A hand-turned rotary stage needs its gear chamber closed from below, by a part that also anchors the spindle's locking collar. It lies in a round recess in the housing's base, 82.5 mm wide and 5.3 mm deep, with nothing standing out towards the bench. Measured from the spindle's axis and seen from above, the recess floor has six M3 threads 60° apart at 36 mm radius, the first 10° anticlockwise from x, and an O-ring of 1.5 mm cord in a groove 1.15 mm deep, 63.5 mm in mean diameter, around a 58 mm opening. The collar's foot stands level with that floor, with M5 threads at x = ±7, y = 18 mm, and passes on 5 Nm; clamping centres the collar before the closure is fixed, so allow 0.2 mm of sideways shift. No chamber grease may reach the bench; 300 are needed a year.

The part has to seal, carry 5 Nm and stay inside a 5.3 mm recess. A flat disc does this, and at 300 a year it is laser-cut from aluminium sheet without a die, then drilled, counterbored and countersunk.

The 5 mm thickness leaves the disc 0.3 mm short of the bench. It also hides the screws: the M3 counterbores are 3.5 mm deep for 3 mm heads and leave 1.5 mm to clamp on. A 3 mm sheet would be cut through.

The inner face is plain, so the O-ring is squeezed by 1.5 - 1.15 = 0.35 mm all round. The two M5 holes lie inside that ring; their countersunk heads seat on the cones, but whether grease creeps past needs testing.

The 82 mm rim locates nothing. With 0.25 mm of room around it and 3.4 mm holes for the M3 screws, the disc can follow the collar by 0.2 mm before it is tightened. The torque then asks only 5 Nm / (6 x 36 mm) = 23 N of each M3 screw.

The part in OpenSCAD (millimetres):

```openscad
// Cover. The inner face is z = 0.

$fn = 96;

M3_CLEAR = 3.4;
M3_HEAD_D = 6.5;
COVER_D = 82;
COVER_T = 5;
COVER_SINK = 3.5;
COVER_SCREWS = hole_circle(36, 6, 10);
FOOT_SCREWS = [[-7, 18], [7, 18]];
FOOT_CLEAR = 5.5;
M5_SINK_D = 11.2;
eps = 0.01;

function hole_circle(radius, count, start) =
    [for (k = [0 : count - 1])
        let (a = start + 360 * k / count)
        [radius * cos(a), radius * sin(a)]];

// Hole up from z = 0, with room for a cylinder head
module counterbore_hole(d, head_d, sink) {
    translate([0, 0, -eps]) {
        cylinder(d = d, h = COVER_T + 2 * eps);
        cylinder(d = head_d, h = sink + eps);
    }
}

// Hole up from z = 0, with a 90 degree countersink
module countersink_hole(d, sink_d) {
    translate([0, 0, -eps]) {
        cylinder(d = d, h = COVER_T + 2 * eps);
        cylinder(r1 = sink_d / 2 + eps, r2 = d / 2, h = (sink_d - d) / 2 + eps);
    }
}

module cover() {
    translate([0, 0, -COVER_T])
        difference() {
            cylinder(d = COVER_D, h = COVER_T, $fn = 192);
            for (p = COVER_SCREWS)
                translate(p) counterbore_hole(M3_CLEAR, M3_HEAD_D, COVER_SINK);
            for (p = FOOT_SCREWS)
                translate(p) countersink_hole(FOOT_CLEAR, M5_SINK_D);
        }
}

cover();
```
